The rear half of a tin robot's body, 50,000 a year. It carries the motor and meets a front half at a flat seam. Sizes in mm: up from the underside, back from the seam, sideways from the centre.

- Front half: rim 44 wide and 53 high, edges rounded by 2, shoulders cut at 45 degrees. It has four outward tabs, 3 wide: one on each shoulder cut, two underneath at 2.7 sideways.
- Motor: two 0.5 plates, inner faces 5.6 sideways, ending 14.0 back. Each has two tabs, 3 wide, at heights 11 and 39, folded inward behind this part. Winding puts 64 N mm on them.
- Head: a neck 21.4 wide reaches 10 back. Its rear wall has a slot 10.8 wide and 0.4 high at height 52.15, to hold it down.
- Legs sweep from 6.2 to 14.3 sideways, up to 11.3 back.
- A key, 5.4 across corners, turns in the right side at height 16.5, 2 ahead of the seam.
- Handled often; coated after forming.

A shell that is handled needs round edges and no corner seams, so it is drawn in one from 0.3 mm DC01, pierced, then tinned and lacquered. It is 14.3 mm deep, which puts the rear wall right against the motor's plates. The sides and top lean in 0.7 mm over 11 mm, which helps it off the punch.

Winding pulls on the motor's tabs with 64/28 = 2.3 N, which the thin wall bears. Their four slots are 3.2 x 0.85 mm: 0.1 mm of play at each end of a tab, and room on the inner side for its bend.

The neck opening has a tongue, 10.6 mm wide and 1.3 mm long, that enters the neck's slot and locks the head without a fastener. The leg openings reach 12.1 mm back, 0.8 mm clear of the legs. The key gets its share of a 7 mm hole.

Four tabs at the rim match the front half's. Each pair can be tied together and folded back.

The model, in FreeCAD:

```python
"""Torso back. The seam lies on z = 0; z runs back, y up from the underside, x toward the robot's right.

TORSO_Z is the underside's height above the robot's soles, from which ARBOR and MOTOR_TAB_Z count too.
"""

import FreeCAD as App
import Part
from FreeCAD import Vector
from math import cos, radians, sin

TIN = 0.3  # tinplate of the shells
PLATE = 0.5  # steel of motor plates, wheels and legs
TIN_BEND = 0.15  # inside radius of a tinplate tab
PLATE_BEND = 0.3
K_FACTOR = 0.38
EDGE_R = 2  # edges of the drawn shells
SKIRT = 5  # how far a drawn form runs on past its rim
TAB_W = 3
TIN_TAB_L = 2.7
SLOT_PLAY = 0.1  # on each side of a tab
TORSO_Z = 31
TORSO_ROWS = [(0, 20, 2, 51, 3.2, 0.8), (9.4, 19.3, 2, 50.3, 1.8, 0.8), (12.3, 16.2, 2.4, 46, 0.5, 0.5)]
TORSO_BACK_ROWS = [TORSO_ROWS[0], (11, 19.3, 2, 50.3, 1.8, 0.8), (12.3, 17.9, 2.4, 48.6, 0.6, 0.5)]
TORSO_W, TORSO_H, TORSO_D = TORSO_ROWS[0][1] + EDGE_R, TORSO_ROWS[0][3] + EDGE_R, TORSO_ROWS[-1][0] + EDGE_R
KEY_HOLE_D = 7
BOTTOM_TAB_X = 2.7
LEG_WAY_X, LEG_WAY_Y = (5.8, 15), 8.3  # opening for a leg: from and to across, half its length
NECK_W = 10.7
NECK_D = 10
TONGUE_W, TONGUE_L = 10.6, 1.3  # the torso's tongue that locks the neck
LEG_Y = 3.8
ARBOR = (-2, 47.5)  # the key's axis: back from the seam, up from the soles


def polar(radius, angle, about=(0, 0)):
    return about[0] + radius * cos(radians(angle)), about[1] + radius * sin(radians(angle))


MOTOR_X = 5.6
MOTOR_TAB_Z = (42, 70)
MOTOR_SLOT = (PLATE + PLATE_BEND + 0.05, TAB_W + 2 * SLOT_PLAY)
MOTOR_SLOTS = [(s * (MOTOR_X - PLATE_BEND + MOTOR_SLOT[0] / 2), z - TORSO_Z) for s in (1, -1) for z in MOTOR_TAB_Z]


def faceted(rows):
    """A solid of flat faces through eight-cornered rows."""
    rings = [[Vector(*p) for p in ((w, y0 + b, z), (w, y1 - c, z), (w - c, y1, z), (c - w, y1, z), (-w, y1 - c, z), (-w, y0 + b, z), (b - w, y0, z), (w - b, y0, z))] for z, w, y0, y1, c, b in rows]
    sides = [[p[i - 1], p[i], q[i], q[i - 1]] for p, q in zip(rings, rings[1:]) for i in range(8)]
    outlines = [rings[0][::-1], rings[-1], *sides]
    return Part.makeSolid(Part.Shell([Part.Face(Part.makePolygon(ring + ring[:1])) for ring in outlines]))


def drawn_form(rows, inset):
    """The form of a drawn shell, `inset` under its outer face; its walls run on below the rim at z = 0."""
    past = SKIRT / rows[1][0]
    below = tuple(a + (a - b) * past for a, b in zip(rows[0], rows[1]))
    return Part.makeSolid(faceted([below, *rows[1:]]).makeOffsetShape(EDGE_R - inset, 1e-4))


def rounded_block(x, z, width, depth, radius, y, height):
    """A block centred on x and z that rises from y, its upright edges rounded."""
    block = Part.makeBox(width, height, depth, Vector(x - width / 2, y, z - depth / 2))
    return block.makeFillet(radius, [e for e in block.Edges if e.BoundBox.YLength > height / 2])


def allowance(t, angle, radius):
    return radians(abs(angle)) * (radius + K_FACTOR * t)


SEAM_TAB_ROOT = 1  # where a seam tab leaves the wall


def seam_tab():
    """It stands out from the rim, passes through a slotted clip with its twin, and is folded back."""
    neck = SEAM_TAB_ROOT - TIN - TIN_BEND
    tip = neck - (TIN_TAB_L - allowance(TIN, 90, TIN_BEND))
    outer = TIN + TIN_BEND

    def at(x, z):
        return Vector(x, -TAB_W / 2, z)

    profile = Part.Wire([
        Part.LineSegment(at(0, 0), at(neck, 0)).toShape(),
        Part.Arc(at(neck, 0), at(neck + outer, outer), at(neck, 2 * outer)).toShape(),
        Part.LineSegment(at(neck, 2 * outer), at(tip, 2 * outer)).toShape(),
        Part.LineSegment(at(tip, 2 * outer), at(tip, 2 * outer - TIN)).toShape(),
        Part.LineSegment(at(tip, 2 * outer - TIN), at(neck, 2 * outer - TIN)).toShape(),
        Part.Arc(at(neck, 2 * outer - TIN), at(neck + TIN_BEND, outer), at(neck, TIN)).toShape(),
        Part.LineSegment(at(neck, TIN), at(0, TIN)).toShape(),
        Part.LineSegment(at(0, TIN), at(0, 0)).toShape(),
    ])
    tab = Part.Face(profile).extrude(Vector(0, TAB_W, 0))
    corners = [e for e in tab.Edges if abs(e.CenterOfMass.x - tip) < 1e-4 and abs(abs(e.CenterOfMass.y) - TAB_W / 2) < 1e-4]
    return tab.makeFillet(1.2, corners)


def seam_tab_planes():
    """On the inside of the wall at each seam tab: x toward the rim, z outward."""
    _, w, _, top, corner, _ = TORSO_ROWS[0]
    shoulders = [(polar(EDGE_R - TIN, a, (s * (w - corner / 2), top - corner / 2)), a) for s, a in ((1, 45), (-1, 135))]
    bottom = [((x, TIN), -90) for x in (BOTTOM_TAB_X, -BOTTOM_TAB_X)]
    planes = []
    for at, a in shoulders + bottom:
        rimward, outward = Vector(0, 0, -1), Vector(*polar(1, a), 0)
        turn = App.Rotation(rimward, outward.cross(rimward), outward, "ZXY")
        planes.append(App.Placement(Vector(*at, SEAM_TAB_ROOT), turn))
    return planes


half = drawn_form(TORSO_BACK_ROWS, 0).cut(drawn_form(TORSO_BACK_ROWS, TIN))
half = half.common(Part.makeBox(3 * TORSO_W, 2 * TORSO_H, TORSO_D + 1, Vector(-1.5 * TORSO_W, -TORSO_H / 2, 0)))

# neck opening with its tongue
neck_w, neck_d = NECK_W + SLOT_PLAY, NECK_D + SLOT_PLAY
opening = Part.makeBox(2 * neck_w, 2 * SKIRT, 2 * neck_d, Vector(-neck_w, TORSO_H - 3, -neck_d))
opening = opening.cut(rounded_block(0, neck_d, TONGUE_W, 2 * TONGUE_L, 0.4, TORSO_H - 4, 2 * SKIRT + 2))
half = half.cut(opening)

# ways for the legs
for s in (1, -1):
    half = half.cut(rounded_block(s * sum(LEG_WAY_X) / 2, LEG_Y, LEG_WAY_X[1] - LEG_WAY_X[0], 2 * LEG_WAY_Y, 0.5, -SKIRT, 2 * SKIRT))

# key hole in the right side
half = half.cut(Part.makeCylinder(KEY_HOLE_D / 2, 2 * TORSO_W, Vector(0, ARBOR[1] - TORSO_Z, ARBOR[0]), Vector(1, 0, 0)))

# slots for the motor's tabs
for x, y in MOTOR_SLOTS:
    half = half.cut(Part.makeBox(*MOTOR_SLOT, 2, Vector(x - MOTOR_SLOT[0] / 2, y - MOTOR_SLOT[1] / 2, TORSO_D - 1)))

gap = Part.makeBox(2 * SEAM_TAB_ROOT, TAB_W, 4 * TIN, Vector(0, -TAB_W / 2, -2 * TIN))
tab = seam_tab()
for plane in seam_tab_planes():
    half = half.cut(gap.transformed(plane.toMatrix()))
    half = half.fuse(tab.transformed(plane.toMatrix()))

result = half.removeSplitter()
Part.show(result)
```
